An oil-filled underwater motor needs a support for the tail of its shaft. Measure z from a shoulder in the housing, positive toward the end cup. The bore is 94 mm before the shoulder and 96 mm beyond it. The housing is anodised, and the shoulder's edge has a 0.5 mm chamfer. The cup's spigot comes to z 10 and holds the support down.

The shaft's 6002 bearing (15 x 32 x 9) lies from z -4 to 5. A shim of 0.3 to 0.7 mm, 26 x 32, goes behind it to set the end play at 0.05. Ahead thrust, 785 N, pushes the bearing toward the cup. The stator's windings end at z -10.

A flat electronics unit of 64 mm sits on the cup side with three M3 screws on a 27 mm radius, at 90°, 210° and 330°. The motor's leads pass at 270°, radius 36. An M3 earth point for the 500 V motor is needed at 130°, radius 36.5. 110 a year.

This is a disc with a bearing seat, so I turn it from 6061 and drill and tap it in a jig. It stays bare: it lies in oil, and an anodised skin would insulate the earth point. But the housing's own skin would lie between the two: the earth could stop at this disc, and a fault in the windings could put 500 V on the housing. So I ask the housing's designer to have the shoulder turned bare after anodising, and no motor may be built without that.

The room from the shoulder to the cup is 10 mm, and the disc is 10.1 mm thick, so that the cup clamps it: one of 10 mm could lie loose. I keep the disc to 0.03 mm either way, and ask the designers of the housing and the cup to keep the room to 0.05, measured with the shoulder bare. That leaves at least 0.02 mm to clamp, and the cup may stand up to 0.18 mm off the housing's end.

At 95.96 mm the disc slides into the housing with 0.04 to spare. The chamfer on its lower edge is only 0.2 mm, which gives a seat 0.28 mm wide: one of 0.5 mm would end the lower face at 94.96 mm, and the shoulder's flat begins at 95. I also ask the housing's designer for a corner no rounder than 0.2 mm where the shoulder meets the 96 mm bore: a common tool's 0.4 mm radius would hold the disc 0.08 mm off its seat. The bearing starts 4 mm before the shoulder, so a 44 mm boss reaches down to meet it and ends 6 mm short of the windings.

The seat is 31.98 mm, a light press for the outer ring, and 9.55 mm deep: 9 for the bearing, 0.5 for a middling shim and 0.05 for the end play. Behind it a 24 mm hole leaves a ledge that takes the thrust. The ledge is 4.55 mm thick, and 785 N shears it with under 2 MPa.

Four M3 threads go right through, and a 9 mm hole passes the leads.

The part in CadQuery (millimetres):

```python
"""Bearing carrier. The housing's shoulder, z 0 in the brief, is at z 176 here; +Z points to the end cup in both."""

import cadquery as cq

RING_FIT = 0.02
CUP_SEAT_D = 96
CARRIER_Z = 176
TAIL_BEARING_Z = 172
CUP_Z = 186
CARRIER_TOP = CUP_Z + 0.1  # so that the cup clamps the disc, whose thickness keeps to 0.03 either way
LEAD_HOLE = (0, -36)
SHIM = 0.5
EARTH_R = 36.5
EARTH_ANGLE = 130
EDGE = 0.5
BEARING_SEAT_D = 32 - RING_FIT
BORE_D = 24

tail_plane = cq.Workplane("XY", origin=(0, 0, TAIL_BEARING_Z))
top_plane = cq.Workplane("XY", origin=(0, 0, CARRIER_TOP))

tail = tail_plane.circle(44 / 2).extrude(CARRIER_Z - TAIL_BEARING_Z).faces("<Z").edges().chamfer(EDGE)

carrier = (
    cq.Workplane("XY", origin=(0, 0, CARRIER_Z))
    .circle((CUP_SEAT_D - 0.04) / 2)
    .extrude(CARRIER_TOP - CARRIER_Z)
    .faces(">Z").edges().chamfer(EDGE)
    .faces("<Z").edges().chamfer(0.2)  # a small chamfer, to reach the flat of the housing's bare shoulder
    .union(tail)
    .cut(tail_plane.circle(BORE_D / 2).extrude(CARRIER_TOP - TAIL_BEARING_Z))
    .cut(tail_plane.circle(BEARING_SEAT_D / 2).extrude(9.05 + SHIM))
)

# the mouth of the bearing seat and both ends of the bore
carrier = (
    carrier.edges("%CIRCLE")
    .filter(
        lambda e: abs(e.radius() - BORE_D / 2) < 1e-3
        or (abs(e.radius() - BEARING_SEAT_D / 2) < 1e-3 and e.Center().z < CARRIER_Z)
    )
    .chamfer(EDGE)
)

carrier = (
    carrier.copyWorkplane(top_plane)
    .polarArray(27, 90, 360, 3).hole(3)
    .polarArray(EARTH_R, EARTH_ANGLE, 360, 1).hole(3)
    .pushPoints([LEAD_HOLE]).hole(9)
)

result = carrier
```
